This is the floor of a toy robot's head, 50,000 a year. It joins the neck, the motor's hold-down, a switch board, a face and the upper shell. Datum: the neck's top face, x to the robot's left, y back.

- Neck: tapping screws of 2 mm at (±11.4, −3.6), and a peg 1.8 across and 1.3 high at (0, −12.4). The neck is hollow round (1.8, −4.1); outside it, at x −17.6, its shoulder lies at z −2.6.
- The motor, located by the neck, rises through the floor at y 7.5, 20.1 wide by 15.1 deep. Its end, where the hold-down lies, is at z 11.7. Screws there: (±18, −4) and (15, 13.4).
- Board underside at z 3.4, screws at (−17.6, 2.2) and (1.8, −4.1).
- A switch lever leaves the right side at y 11.4, z 6.4 to 9.4, and needs 8 mm along y.
- Upper shell: 47.8 wide, y −16.6 to 20.4, meeting at z 9.8. On the left its edge is notched from y 8.6 to 17, for a step 1.1 high.
- The face's screw runs along y at z 13, from behind. Its boss ends at y −15.1.
- Two wired leads enter at x 17.7, y −10.6 and −8.6, without being threaded.
- Falls of 750 mm, robot 236 g.

The hold-down, the board and the face are all screwed to this piece, so I make it an open-fronted tray with its bosses moulded in. ABS with 1.3 mm walls suits the falls and takes tapping screws in 1.6 mm pilots.

Three bosses rise to z 11.7, level with the motor's end, so the hold-down lies flat on both. They are cored from below to keep the plastic thin. Two lower bosses carry the board. They run on below the floor to z −2.1, to take the whole screw; one hangs in the hollow neck, the other 0.5 mm above its shoulder. The motor's opening has 0.3 mm of room all round, because the neck locates the motor.

A stay 14 mm wide stands behind the face. Its screw slot is open at the top, so the mould forms it without a side core. The leads' slot is 2.4 mm wide and open to the front, so the wires slide in with their plug already on. The notch for the switch lever is 9 mm long and open at the seam. Short ribs stand above the seam and locate the upper shell from inside.

The part in CadQuery (millimetres):

```python
"""Head base. Here the neck's top face is at z 59; x and y are the brief's."""

import math
import cadquery as cq

WALL = 1.3
DRAFT, LEAST_DRAFT = 0.7, 0.55  # degrees
PLAY = 0.1  # a side, between pieces at rest
LEAD_IN = 0.3
SCREW_L = 6
PILOT_D = 1.6
CLEAR_D = 2.3
BOSS_D = 4.2
DECK = 45.7
NECK_X = 14.5
NECK_SCREWS = [(-11.4, -3.6), (11.4, -3.6)]
NECK_PEG_Y = -12.4
NECK_PEG_D = 1.8
SLIT_X = 17.7
SLIT_W = 2.4
WIRE_WAY_Y = -9.6
HEAD_Z, HEAD_W, HEAD_H, HEAD_R = 68.8, 47.8, 19.6, 5
HEAD_FRONT, HEAD_BACK = -16.6, 20.4
HEAD_LOW = HEAD_Z - HEAD_H / 2
HEAD_BEVEL, SEAM_STEP_Y, SEAM_STEP_H = 0.4, (8.6, 17), 1.1
FACE_SCREW_Z, FACE_STAY_Y, FACE_STAY_W, FACE_STAY_T = 72, -14.3, 14, 1.8
CLAMP_X = 18
CLAMP_SCREWS = [(-CLAMP_X, -4), (CLAMP_X, -4), (15, 13.4)]
MOTOR_D = 20.1
MOTOR_FLATS = 15.1
MOTOR_L = 25
MOTOR_TOP = DECK + MOTOR_L
FINE = 0.5
PINION_TEETH = 10
SPINDLE_TEETH = 20
MOTOR_Y = FINE * (PINION_TEETH + SPINDLE_TEETH) / 2
BOARD_Z = 62.4
BOARD_T = 1
BOARD_SCREWS = [(-17.6, 2.2), (1.8, -4.1)]
SWITCH_Y = 11.4
SWITCH_H = 6.9
SWITCH_TRAVEL = 4
LEVER_W = 4
LEVER_H = 3
BOARD_TOP = BOARD_Z + BOARD_T
SIDES = (-1, 1)


def tan(degrees):
    return math.tan(math.radians(degrees))


def level(z, x=0, y=0):
    return cq.Workplane("XY", origin=(x, y, z))


def slot(x, y0, y1, width, start, end):
    """A slot along y, between the centres of its round ends."""
    return level(start, x, (y0 + y1) / 2).slot2D(y1 - y0 + width, width, 90).extrude(end - start)


def pegs(places, diameter, start, end, draft=DRAFT):
    """Round bosses or holes from level start to level end, narrowing on their way."""
    length = abs(end - start)
    narrow = diameter / 2 - length * tan(draft)
    cone = cq.Solid.makeCone(diameter / 2, narrow, length, dir=cq.Vector(0, 0, end - start))
    return level(start).pushPoints(places).eachpoint(lambda loc: cone.moved(loc), True)


def bores(places, diameter, mouth, end, lead_in=0.2):
    """Deep holes on a tapered core pin, true to size at level end."""
    wide = diameter + 2 * abs(end - mouth) * tan(LEAST_DRAFT)
    lead = pegs(places, wide + 2 * lead_in, mouth, mouth + math.copysign(1.5 * lead_in, end - mouth), 45)
    return pegs(places, wide, mouth, end, LEAST_DRAFT).add(lead)


def head_half(way):
    """The upper (1) or lower (-1) half of the head's box, open at the front."""
    end, seam = (">Z", "<Z") if way > 0 else ("<Z", ">Z")

    def form(inset, front):
        back = HEAD_BACK - inset
        return (
            level(HEAD_Z, 0, (front + back) / 2)
            .rect(HEAD_W - 2 * inset, back - front)
            .extrude(way * (HEAD_H / 2 - inset), taper=DRAFT)
            .faces(end).edges("<X or >X").fillet(HEAD_R - inset)
            .faces(">Y").edges(f"not {seam}").fillet(2 - inset)
        )

    return (
        form(0, HEAD_FRONT)
        .faces("<Y").edges(f"not {seam}").chamfer(HEAD_BEVEL)
        .cut(form(WALL, HEAD_FRONT - 2))
    )


def seam_step():
    """Where the seam between the head's halves steps up, on the left; the right side has the switch's notch."""
    front, back = SEAM_STEP_Y
    top = HEAD_Z + SEAM_STEP_H
    return (
        cq.Workplane("YZ")
        .polyline([(front, HEAD_Z), (front + SEAM_STEP_H, top), (back, top), (back, HEAD_Z)])
        .close()
        .extrude(HEAD_W)
    )


def lever_notch():
    reach = (LEVER_W + SWITCH_TRAVEL) / 2 + 0.5
    bottom = BOARD_TOP + (SWITCH_H - LEVER_H) / 2 - 0.5
    return level(HEAD_Z, 0.5 - HEAD_W / 2, SWITCH_Y).rect(3, 2 * reach).extrude(bottom - HEAD_Z, taper=DRAFT)


floor = HEAD_LOW + WALL
block_front, block_back = 11, HEAD_BACK - 2.2
blocks = (
    level(HEAD_LOW + 4.2, HEAD_W / 2 - (5 + 0.35) / 2, (block_front + block_back) / 2)
    .placeSketch(cq.Sketch().rect(5 - 0.35, block_back - block_front).vertices().fillet(0.6))
    .extrude(-4, taper=DRAFT)
    .mirror("YZ", union=True)
    .cut(
        level(HEAD_LOW + 0.8)
        .box(HEAD_W - 1.6, HEAD_BACK, HEAD_Z - HEAD_LOW - 0.8, centered=(True, False, False))
        .edges("|Y").fillet(HEAD_R - 0.8)
    )
)
steps = head_half(1).intersect(seam_step())
base = head_half(-1).union(blocks).union(steps)

# Ribs that locate the head shell
rib_x = HEAD_W / 2 - WALL - 0.65
ribs = [(side * rib_x, -8) for side in SIDES] + [(rib_x, 6)]
rib_roots = [(x + math.copysign(0.6, x), y) for x, y in ribs]
base = base.union(
    level(HEAD_LOW + 2).pushPoints(ribs).rect(1.2, 3).extrude(HEAD_Z + 1.5 - HEAD_LOW - 2, taper=DRAFT)
).union(
    level(HEAD_LOW + 3.4).pushPoints(rib_roots).rect(1.2, 2).extrude(HEAD_Z - HEAD_LOW - 3.4, taper=DRAFT)
)

# Forked stay for the face plate's screw
base = base.union(
    level(floor, 0, FACE_STAY_Y).rect(FACE_STAY_W, FACE_STAY_T).extrude(FACE_SCREW_Z + 2 - floor, taper=DRAFT)
).cut(
    cq.Workplane("XZ", origin=(0, FACE_STAY_Y + 2, FACE_SCREW_Z + 2)).slot2D(4 + CLEAR_D, CLEAR_D, 90).extrude(4)
)

# Bosses for the motor clamp and the board
base = (
    base.union(pegs(CLAMP_SCREWS, BOSS_D + 0.3, floor, MOTOR_TOP))
    .cut(bores(CLAMP_SCREWS, PILOT_D, MOTOR_TOP, MOTOR_TOP - 5.6))
    .cut(pegs(CLAMP_SCREWS, 2.2, HEAD_LOW, MOTOR_TOP - 6.8))
    .union(pegs(BOARD_SCREWS, BOSS_D, floor, BOARD_Z))
    .union(pegs(BOARD_SCREWS, BOSS_D, HEAD_LOW, BOARD_TOP - SCREW_L - 0.5))
    .cut(bores(BOARD_SCREWS, PILOT_D, BOARD_Z, BOARD_TOP - SCREW_L - 0.5, lead_in=0.15))
)

# Openings for motor, air, screws and switch lever; the cell leads slide into their slot from the front
can_section = cq.Sketch().circle(MOTOR_D / 2 + 0.3).rect(2 * MOTOR_D, MOTOR_FLATS + 2 * 0.3, mode="i")
peg_hole_d = NECK_PEG_D + 2 * PLAY
base = (
    base.cut(level(HEAD_LOW, 0, MOTOR_Y).placeSketch(can_section).extrude(floor - HEAD_LOW))
    .cut(slot(SLIT_X, HEAD_FRONT - 1, WIRE_WAY_Y + 1, SLIT_W, HEAD_LOW, floor + 1))
    .cut(slot(NECK_X + 2.2, 1, MOTOR_Y + 0.5, 2.6, HEAD_LOW, floor))
    .cut(level(HEAD_LOW).pushPoints(NECK_SCREWS).circle(CLEAR_D / 2).extrude(floor - HEAD_LOW))
    .cut(level(HEAD_LOW, 0, NECK_PEG_Y).circle(peg_hole_d / 2).extrude(floor - HEAD_LOW))
    .cut(pegs([(0, NECK_PEG_Y)], peg_hole_d + 2 * LEAD_IN, HEAD_LOW, HEAD_LOW + LEAD_IN, 45))
    .cut(lever_notch())
)

result = base
```
